In the dry end of an underwater vehicle, a servo turns a steering fin through a pair of spur gears; this is the servo's gear. It meshes with a brass wheel of 32 teeth, module 1 and 20° pressure angle, 6 mm wide, at a centre distance of 28 mm. It sits on a bought hub with a 20 mm disc, a centring boss 7.96 mm across and 1.5 mm high, and four M3 threads on a 14 mm circle. From the disc's face to the housing's wall there are 7.5 mm, screw heads included. The servo stalls at 1.5 N m and the gear swings by less than 40° each way. Some condensation is likely. We build forty a year.

Centres of 28 mm with a 32-tooth wheel leave 24 teeth. At stall the teeth carry 1.5 N m / 12 mm = 125 N.

The face is 5 mm wide. A button head of 1.65 mm on top makes 6.65 mm, so 0.85 mm stays free to the wall. Bending at the tooth's root is then 125 / (5 × 1 × 0.34) = 74 MPa, low for stainless 303, which also stands the condensation and cuts well. The blank is turned, and the teeth are hobbed on the reamed bore, so that they run true to it.

The 8 mm bore centres on the hub's boss. Two M3 screws are enough to drive it: at stall each carries about 107 N. Their 3.4 mm holes leave 2 mm of metal to the tooth roots. The teeth are thinned by 0.12 mm for backlash, so that small errors in the centre distance don't bind the pair.

The part in CadQuery (millimetres):

```python
"""Leader gear."""

import math
import cadquery as cq

MODULE = 1
LEADER_TEETH = 24
BACKLASH = 0.12
LEADER_T = 5
LEADER_BORE = 8
HUB_PCD = 14
CLEAR = {2.5: 2.9, 3: 3.4, 4: 4.5, 5: 5.5, 6: 6.6}


def polar(radius, angle):
    return radius * math.cos(math.radians(angle)), radius * math.sin(math.radians(angle))


def gear_outline(teeth):
    """Involute teeth of 20 degrees, one of them on +X."""
    pitch_r = MODULE * teeth / 2
    base_r, root_r, tip_r = pitch_r * math.cos(math.radians(20)), pitch_r - 1.25 * MODULE, pitch_r + MODULE

    def involute(r):
        pressure = math.acos(min(base_r / r, 1))
        return math.tan(pressure) - pressure

    def flank(r, centre, side):
        return polar(r, centre + side * math.degrees((math.pi * MODULE / 2 - BACKLASH) / (2 * pitch_r) + involute(pitch_r) - involute(r)))

    foot_r, step = max(base_r, root_r + 0.4 * MODULE), 360 / teeth
    outline = cq.Workplane("XY").moveTo(*flank(foot_r, 0, -1))
    for centre in (k * step for k in range(teeth)):
        outline = (
            outline
            .threePointArc(flank(pitch_r, centre, -1), flank(tip_r, centre, -1))
            .lineTo(*flank(tip_r, centre, 1))
            .threePointArc(flank(pitch_r, centre, 1), flank(foot_r, centre, 1))
            .threePointArc(polar(root_r, centre + step / 2), flank(foot_r, centre + step, -1))
        )
    return outline.close()


result = (
    gear_outline(LEADER_TEETH)
    .extrude(LEADER_T)
    .cut(cq.Workplane("XY").circle(LEADER_BORE / 2).extrude(LEADER_T))
    .cut(
        cq.Workplane("XY")
        .polarArray(HUB_PCD / 2, 0, 360, 2)
        .circle(CLEAR[3] / 2)
        .extrude(LEADER_T)
    )
)
```
